One washer for two jobs, please. It goes under the M8 socket screw (13 mm head) that holds a hub on the end of its shaft.

1. Two brush hubs. The washer lies in a 26 mm recess, on a flat seat round a 20 mm bore. The shaft ends 1 mm below the seat.
2. One hand wheel. The recess is 30 mm and the bore 17 mm; the shaft ends 2 mm below.

In both cases the washer must clamp the hub and not touch the shaft. The screw is tightened to 6 kN. The brush hubs are splashed with detergent. Each machine takes three, so 900 a year.

The brush hub decides the size, with the smaller recess and the larger bore. A 25 mm outside drops into 26 mm and is centred by it, and still covers 2.5 mm of seat round the bore. The hole is 8.5 mm.

The washer bridges the bore, so it tends to dish. Screw head and seat press on mean circles of 10.75 and 22.5 mm, 5.9 mm apart in radius. The ring's bending moment is 6,000 × 5.9/2π = 5,600 N mm. At 5 mm thickness that is 164 MPa, which S235 bears; at 3 mm it would be about 455 MPa, and the washer would yield. It is laser cut from plate and zinc plated against the wet.

The model, in build123d:

```python
"""End washer."""

from build123d import *

END_WASHER = 5


def rod(diameter, z0, z1, places=(Location(),), mode=Mode.ADD):
    """Adds a cylinder from z0 to z1 at each place to the piece being built."""
    with Locations(*[place * Pos(0, 0, (z0 + z1) / 2) for place in places]):
        Cylinder(diameter / 2, abs(z1 - z0), mode=mode)


def bore(diameter, z0, z1, places=(Location(),)):
    rod(diameter, z0, z1, places, Mode.SUBTRACT)


outside = 25
inside = 8.5
length = END_WASHER

with BuildPart() as part:
    rod(outside, 0, length)
    bore(inside, 0, length)

result = part.part
```
